Owners must get at the sweeping roller of a floor robot with bare hands. Design the part under it that keeps it in and comes off for cleaning. Datum: roller axis, 18 mm above the floor, at the robot's centre line; x along the axis, in mm.

The roller is 40 across, x −82 to 73, and weighs under 0.1 kg. Its free end turns in a loose bearing block, x −89.7 to −84.7, whose flat underside is 12 above the floor and must be held up. At the other end a gear case begins at x = 76.

The roller's housing ends 6.5 above the floor. It has four ledges, 10 wide and 2 thick, with top faces level with the axis and edges 24.4 from it: at x = ±28 in front and ±63 behind. The robot's underside, 11 above the floor, leaves an opening for housing and catches: x −93 to 93, 26.9 in front of the axis and 25.9 behind, but 28.6 behind over a width of 16 at each rear ledge. A rubber blade, 155 long with a 4.6 wide foot, is glued under the part, behind the part's own opening for the roller. Stay at least 4 above the floor, and don't catch on carpet. 60,000 a year.

It has to unclip many times without tools, so the catches decide the design. ABS, injection moulded, is springy enough if they bend little.

Each catch is an arm 10 mm wide and about 1.2 mm thick that hooks 0.7 mm over its ledge. Over 11.6 mm of length the strain is 1.5 × 1.2 × 0.7 / 11.6² = 0.9%. The barb's underside is a ramp at 45°, so that a pull with a finger can free it: tan 45° = 1, twice the friction of ABS on ABS, about 0.5. A ramp of only 18° would lock, as it gives tan 18° = 0.32. The force still needs testing. Windows in the plate under the barbs let the mould form them without slides.

The plate is 2 mm thick, 4.5 to 6.5 mm above the floor. Its opening is 156 × 34 mm. At that height the bristles are 33 mm across, so they just clear it. No bars cross it that hair could wrap round.

A short rib under the bearing block holds it up. The front edge is bevelled for carpet, and the rear bar, 6.5 mm wide, takes the blade.

CAD program (build123d, mm):

```python
"""Roller guard. Heights count from the floor, and the roller's axis lies at y = 24, z = 18; the robot's front is toward -y."""

from build123d import *

WALL, DRAFT = 2, 0.6
R, TOP = 165, 82
ROLLER_Y = 24
ROLLER_Z = 18
ROLLER_X = (-82, 73)
TROUGH_R, TROUGH_LOW, TROUGH_X = 21.5, 6.5, (-84.5, 74)
CAP_W = 12
CAP_L = 5
DRIVE_X = TROUGH_X[1] + WALL
GUARD_HALF, GUARD_MOUTH, SNAP_W, SNAP_Z, SNAP_LEDGE, BARB = 26, 17, 10, ROLLER_Z, TROUGH_R + WALL + 0.9, 0.7
SNAP_X = (28, 63)  # in front and behind


def rect(x0, x1, y0, y1, r=0):
    with BuildSketch() as sketch:
        with Locations(((x0 + x1) / 2, (y0 + y1) / 2)):
            Rectangle(abs(x1 - x0), abs(y1 - y0))
        if r:
            fillet(sketch.vertices(), r)
    return sketch.sketch


def oblong(w, h, at=(0, 0), r=0):
    return rect(at[0] - w / 2, at[0] + w / 2, at[1] - h / 2, at[1] + h / 2, r)


def polygon(*points):
    turning = sum(a[0] * b[1] - a[1] * b[0] for a, b in zip(points, points[1:] + points[:1]))
    with BuildSketch() as sketch:
        Polygon(*(points if turning > 0 else points[::-1]), align=None)
    return sketch.sketch


def prism(sketch, z0, z1, draft=DRAFT, on=Plane.XY):
    """The sketch, true to size at z0, extruded to z1 and narrowing that way by the draft."""
    start = on.offset(z0)
    way = start.z_dir * (1 if z1 > z0 else -1)
    with BuildPart() as part:
        for face in (start * sketch).faces():
            body = extrude(face, amount=abs(z1 - z0), dir=way, mode=Mode.PRIVATE).solid()
            sides = [f for f in body.faces() if abs(f.normal_at().dot(way)) < 0.5]
            add(body.draft(sides, Plane(start.origin, z_dir=way), draft) if draft else body)
    return part.part


def pad(*args, **kwargs):
    add(prism(*args, **kwargs))


def pocket(*args, **kwargs):
    add(prism(*args, **kwargs), mode=Mode.SUBTRACT)


def rib(sketch, top, root, above=None):
    """A feature that is true to size at its top and grows toward its root, which stays out of the solid named."""
    body = prism(sketch, top, root, -DRAFT)
    add(body - above if above else body)


FAR = 400
ALONG_X = Plane.YZ  # sketch x, y lie along y, z
SNAPS = [Pos(side * x, ROLLER_Y) * Rot(0, 0, turn) for x, turn in zip(SNAP_X, (180, 0)) for side in (1, -1)]
CAP_X = TROUGH_X[0] - CAP_L - 0.3


def snap_arm():
    """A catch of the guard, which hooks over a ledge of the housing; the ramp under its barb, at 45 degrees, lets go when a finger pulls the guard."""
    inner, barb, top = SNAP_LEDGE + 0.2, SNAP_LEDGE - BARB, SNAP_Z + 0.05
    side = polygon((inner + 0.15, TROUGH_LOW), (GUARD_HALF, TROUGH_LOW), (GUARD_HALF - 0.3, top + 3.5), (inner + 0.2, top + 3.5), (barb, top + 1), (barb, top + 0.7), (inner, top - 0.2))
    return prism(side, -SNAP_W, SNAP_W, 0, ALONG_X) & prism(oblong(SNAP_W, FAR), TROUGH_LOW, TOP)


def snap_window():
    return rect(-SNAP_W / 2, SNAP_W / 2, SNAP_LEDGE - 1.3, SNAP_LEDGE + 0.35)


low, front = TROUGH_LOW - WALL, ROLLER_Y - GUARD_HALF
with BuildPart() as part:
    pad(rect(CAP_X - WALL, DRIVE_X - 0.5, front, ROLLER_Y + TROUGH_R + WALL, 3) + [place * rect(-SNAP_W / 2 - 2, SNAP_W / 2 + 2, GUARD_MOUTH, GUARD_HALF, 1) for place in SNAPS[2:]], low, TROUGH_LOW, 0)
    pocket(polygon((front, low), (front + 2.4, low), (front, low + 1.2)), -R, R, 0, ALONG_X)
    pocket(rect(ROLLER_X[0] - 0.5, ROLLER_X[1] + 0.5, ROLLER_Y - GUARD_MOUTH, ROLLER_Y + GUARD_MOUTH, 4), low, TROUGH_LOW, 0)
    rib(rect(CAP_X + 1.5, CAP_X + 3.5, ROLLER_Y - 5, ROLLER_Y + 5), ROLLER_Z - CAP_W / 2, TROUGH_LOW)
    for place in SNAPS:
        pocket(place * snap_window(), TROUGH_LOW, low, -DRAFT)
        add(place * snap_arm())

result = part.part
```
